Design the side wall of a carried wafer magazine, 223 deep and 227 high; one shape must serve left and right, 60 a year. Measure from the floor, mid-depth and the outer face. Fifteen guide rails, 11 high, have their backs 7.3 in from the outer face and their undersides at 18 and every 13 above; each has M2.5 threads 88 either side of mid-depth, 5.7 up. An M4 x 9 ball plunger goes through each rail at mid-depth, also 5.7 up, its nose 10.7 in.

Cross members also end 7.3 in: a base 8 thick, two top bars 8 x 22 at front and rear, and a top plate 13 x 120 between them. Their M4 threads lie 4.5 from the floor or top, at ±94.5 and ±106.5, plus 0 and ±23 below and 0 and ±55.5 above. At the front, 3 mm dowels stand out 3 at 100.5, on the same two lines. The top plate pulls this wall up with 177 N, and the wall should be light.

Rails and members end 7.3 from the outer face, so a plate of 8 takes them in recesses 0.7 deep. It is milled from 6061, with all grooves and holes cut from one zero on the inner face to keep the 13 mm steps true.

The rail grooves are 11.4 wide. The rebates for the 8 mm members are 8.2 high, so the dowels alone set the height of the base and the front bar. The top plate's slot runs past its ends with round corners, which lets a cutter clear the square plate.

Screw heads sink into counterbores 4 deep. The plungers' counterbores are 1.7 deep, so a plunger set flush with the floor has its nose in the right place. Dowel holes are reamed to 3.02 at front and rear, since the plate turns round for the other side.

Four outer pockets, 66 x 85 and 6 deep, save 0.36 kg. They leave 2 mm, or 1.3 behind a groove, and stay clear of the rail screws and the plunger row.

The model, in build123d:

```python
"""Side plate. Lies on its inner face; y is up in the magazine."""

from build123d import *

SIDES = (-1, 1)
CLEAR = {2: 2.4, 2.5: 2.7, 3: 3.4, 4: 4.5}  # clearance holes
WIDTH, DEPTH, HEIGHT, PLATE = 230, 223, 227, 8
GROOVE_W, GROOVE_DEEP = 11.4, 0.7  # rails and cross members are let into the side plates
REBATE_H = PLATE + 0.2  # the dowels set the height of base and front bar, so the rebates' shoulders stand clear
BAR_W = 22
BAR_Y = (DEPTH - BAR_W) / 2
BAR_SCREWS = (-6, 6)
DECK_SCREWS = (-55.5, 0, 55.5)
END_SCREWS = [s * BAR_Y + y for s in SIDES for y in BAR_SCREWS]
BASE_SCREWS = sorted([*END_SCREWS, -23, 0, 23])
SCREW_EDGE = 4.5
FRAME_HOLES = [(y, SCREW_EDGE) for y in BASE_SCREWS]
FRAME_HOLES += [(y, HEIGHT - SCREW_EDGE) for y in sorted([*END_SCREWS, *DECK_SCREWS])]
CBORE_D, CBORE_DEEP = 7.5, 4
DOWEL_D = 3
DOWEL_SLIP = 3.02
DOWEL_REAM = 5.5
DOWEL_DRILL = 6.2
DOWELS = [(-BAR_Y, z) for z in (SCREW_EDGE, HEIGHT - SCREW_EDGE)]
DOWEL_HOLES = [(s * y, z) for s in SIDES for y, z in DOWELS]  # a side plate serves either side
POCKET_W, POCKET_H, POCKET_DEEP, POCKET_R = 66, 85, 6, 10
POCKETS = [(s * 44, z) for s in SIDES for z in (74, 166)]
LEVELS, PITCH, FIRST_RAIL = 15, 13, 18
RAIL_ZS = [FIRST_RAIL + i * PITCH for i in range(LEVELS)]
RAIL_SCREW_Y, RAIL_SCREW_Z = 88, 5.7
RAIL_HOLES = [(s * RAIL_SCREW_Y, z + RAIL_SCREW_Z) for s in SIDES for z in RAIL_ZS]
PLUNGER_L = {3: 7, 4: 9}
NOSE_GAP = {3: 0.15, 4: 0.3}
DECK_L, DECK_T = 120, 13
STOP_X = 100
STOP_W = 8
STOP_NOSE = STOP_X + STOP_W / 2 + NOSE_GAP[4]
STOP_THREADS = [(0, z + RAIL_SCREW_Z) for z in RAIL_ZS]
STOP_CBORE = WIDTH / 2 - STOP_NOSE - PLUNGER_L[4]  # the stop plungers are set flush with this floor
FROM_Y = (Align.CENTER, Align.MIN)

with BuildPart() as side:
    with BuildSketch():
        Rectangle(DEPTH, HEIGHT, align=FROM_Y)
    extrude(amount=PLATE)
    with BuildSketch(Plane.XY.offset(PLATE)), Locations(*POCKETS):
        RectangleRounded(POCKET_W, POCKET_H, POCKET_R)
    extrude(amount=-POCKET_DEEP, mode=Mode.SUBTRACT)
    with BuildSketch():
        with Locations(*[(0, z) for z in RAIL_ZS]):
            Rectangle(DEPTH, GROOVE_W, align=FROM_Y)
        with Locations((0, 0), (0, HEIGHT - REBATE_H)):  # rebates for the cross members
            Rectangle(DEPTH, REBATE_H, align=FROM_Y)
        with Locations((0, HEIGHT - DECK_T + GROOVE_W / 2)):
            SlotCenterToCenter(DECK_L, GROOVE_W)
    extrude(amount=GROOVE_DEEP, mode=Mode.SUBTRACT)
    for holes, d, deep in ((FRAME_HOLES, CLEAR[4], CBORE_DEEP), (RAIL_HOLES, CLEAR[2.5], CBORE_DEEP), (STOP_THREADS, 4, STOP_CBORE)):
        with Locations(*[(y, z, PLATE) for y, z in holes]):
            CounterBoreHole(d / 2, CBORE_D / 2, deep)
    with Locations(*DOWEL_HOLES), Locations(Rot(180, 0, 0)):
        CounterBoreHole((DOWEL_D - 0.2) / 2, DOWEL_SLIP / 2, DOWEL_REAM, DOWEL_DRILL)

result = side.part
```
